The thigh cuff of our knee exoskeleton has a plastic liner, and this is the cushion between liner and trousers. The liner is 124 mm high with 24 mm corners. Inside, it has a 30 mm flat on the leg's outer side, its middle 38 mm ahead of the knee axis, and a 16 mm flat behind the thigh, with 65 mm radii between and beyond them. It ends 30° round the curve ahead of the outer flat, and 24° round the curve past the rear one.

Fastener heads up to 9.5 mm across stand up to 1.2 mm out of it. Taking heights from the liner's middle and x rearward from the knee axis, four are on the outer flat at x −48 and −28, heights 0 and −38, and one is at x −43, height +24. Two more are centred on the rear flat at ±30. On the other leg the heads lie in mirror image. At worst the thigh presses rearward with 261 N. Expect sweat. We need 300 a year, half for each leg.

Nobody should feel a screw head, and nobody should have to sort left pads from right. I use 5 mm foam bought with a cloth face, die cut flat and sewn to the liner, which bends it to shape.

The blank is about 200 × 118 mm. That leaves 3 mm of liner bare above and below, and the corners keep the liner's 24 mm radius. It wraps from just ahead of the outer side to past the middle of the back, where the force is. Over roughly 100 × 118 mm, 261 N makes 22 kPa.

Each head gets an 11 mm hole, so that it lies below the cushion's face. The holes are repeated above and below the middle: six for the screws on the outer flat, two for the single head and two behind. With ten holes the same pad fits either leg when turned over, and one die makes all 300.

CAD program (CadQuery, mm):

```python
"""Thigh pad."""

import math
import cadquery as cq

MOUNT_Y = 21
MOUNT_SCREWS = [(x, z) for x in (-48, -28) for z in (142, 180)]
THIGH = ((-38, 99), (30, 16), 70)
THIGH_PLATE_T = 3
LINER_T = 2
LINER_Z = (118, 242)
LINER_R = 24
POST_AT = (-43, 204)
POST_PITCH = 60
PAD_T = 5


def corner(cuff, angle):
    """The centre of a cuff's curve at that angle: 0 is the outer side, 90 the front, 180 the inner side."""
    (x, y), (dx, dy), _ = cuff
    sx, sy = ((-1, -1), (-1, 1), (1, 1), (1, -1))[int(angle // 90) % 4]
    return x + sx * dx / 2, y + sy * dy / 2


def polar(centre, radius, angle):
    a = math.radians(angle)
    return centre[0] + radius * math.cos(a), centre[1] + radius * math.sin(a)


def corner_waste(centre, radius, end, way, edge, rounding, thickness):
    """What rounds the upper corner at a bent end: the cut stays square to the strip.

    end: the heading of the end from the centre of its bend; way: 1 if the strip ends counterclockwise.
    """
    sections = []
    for angle in range(0, 91, 15):
        c, s = math.cos(math.radians(angle)), math.sin(math.radians(angle))
        inset = max(rounding - (rounding + 0.05) * c, 0)
        heading = end - way * math.degrees(inset / radius)
        rim = cq.Vector(*polar(centre, radius, heading), edge - rounding + (rounding + 0.05) * s)
        across = cq.Vector(*polar((0, 0), 1, heading), 0)
        along = cq.Vector(*polar((0, 0), way * c, heading + 90), s)
        reach, t = rounding / 2, thickness + 1
        sections.append(
            cq.Wire.makePolygon(
                [rim + along * u + across * w for u, w in ((0, -t), (reach, -t), (reach, t), (0, t))],
                close=True,
            )
        )
    return cq.Workplane(obj=cq.Solid.makeLoft(sections))


LINER_MIDDLE, LINER_H = sum(LINER_Z) / 2, LINER_Z[1] - LINER_Z[0]

height = LINER_H - 6
post_hole = 11

outer = THIGH[2] - THIGH_PLATE_T - LINER_T
inner = outer - PAD_T
middle = outer - PAD_T / 2
back, side, front = (corner(THIGH, angle) for angle in (-180, -90, 0))
first, last = 24, -117

# The bent strip, on edge in the XY plane
piece = (
    cq.Workplane("XY")
    .moveTo(*polar(back, outer, first))
    .threePointArc(polar(back, outer, first / 2), polar(back, outer, 0))
    .lineTo(*polar(side, outer, 0))
    .threePointArc(polar(side, outer, -45), polar(side, outer, -90))
    .lineTo(*polar(front, outer, -90))
    .threePointArc(polar(front, outer, (last - 90) / 2), polar(front, outer, last))
    .lineTo(*polar(front, inner, last))
    .threePointArc(polar(front, inner, (last - 90) / 2), polar(front, inner, -90))
    .lineTo(*polar(side, inner, -90))
    .threePointArc(polar(side, inner, -45), polar(side, inner, 0))
    .lineTo(*polar(back, inner, 0))
    .threePointArc(polar(back, inner, first / 2), polar(back, inner, first))
    .close()
    .extrude(height / 2, both=True)
)

# Rounded corners
for centre, end, way in ((back, first, 1), (front, last, -1)):
    waste = corner_waste(centre, middle, end, way, height / 2, LINER_R, PAD_T)
    piece = piece.cut(waste).cut(waste.mirror("XY"))

# Holes through the outer side, for the mount's screws and its post
for points, d in ((MOUNT_SCREWS, 11), ([POST_AT], post_hole)):
    places = sorted({(x, way * (z - LINER_MIDDLE)) for x, z in points for way in (-1, 1)})
    piece = piece.cut(
        cq.Workplane("XZ", origin=(0, MOUNT_Y - 1, 0)).pushPoints(places).circle(d / 2).extrude(-14)
    )

# Post holes through the flat between the two other bends
piece = piece.cut(
    cq.Workplane("YZ", origin=(side[0] + THIGH[2] + 1, THIGH[0][1], 0))
    .pushPoints([(0, -POST_PITCH / 2), (0, POST_PITCH / 2)])
    .circle(post_hole / 2)
    .extrude(-14)
)

result = piece
```
